Twenty air lifts a year each need a flange that fixes a 20 mm square anti-rotation bar to the top of the housing. The bar hangs down through a plate with six M6 threads on a 46 mm circle, and its upper end stands 12 mm above that plate. In a hard stop it brings 510 N m into the flange. A silencer, 15 mm over its corners, stands 38.9 mm from the bar's axis. At assembly the bar must be able to be set in steps of 30°, to bring the range of a swivelling arm into line with the jib.

A flat disc does this, laser-cut from S355, with a square hole of 20.3 mm that slips over the bar. At 6 mm thick it leaves the bar 6 mm proud, enough for a 4 mm fillet weld on all four sides.

Six screws share the torque: 510 / (6 × 0.023) = 3.7 kN each. The flange has twelve 6.6 mm holes on the 46 mm circle, and any six alternate ones fit the plate's threads, so the bar can be turned in steps of 30°. Neighbouring holes keep 5.3 mm of steel between them.

The silencer limits the diameter: its corners come within 31.4 mm of the axis, and the 62 mm disc ends at 31. The cut edges are tumbled before welding.

The model, in build123d:

```python
"""Key flange."""

import math
from build123d import *

def polar(radius, angle):
    return radius * math.cos(math.radians(angle)), radius * math.sin(math.radians(angle))


def circle_of(pitch_circle, count, start=0):
    return [polar(pitch_circle / 2, start + k * 360 / count) for k in range(count)]


KEY = 20
KEY_FLANGE_D = 62
KEY_FLANGE_T = 6
KEY_SETTINGS = circle_of(46, 12)

with BuildPart() as flange:
    with BuildSketch():
        Circle(KEY_FLANGE_D / 2)
        Rectangle(KEY + 0.3, KEY + 0.3, mode=Mode.SUBTRACT)
        with Locations(*KEY_SETTINGS):
            Circle(6.6 / 2, mode=Mode.SUBTRACT)
    extrude(amount=KEY_FLANGE_T)

result = flange.part
```
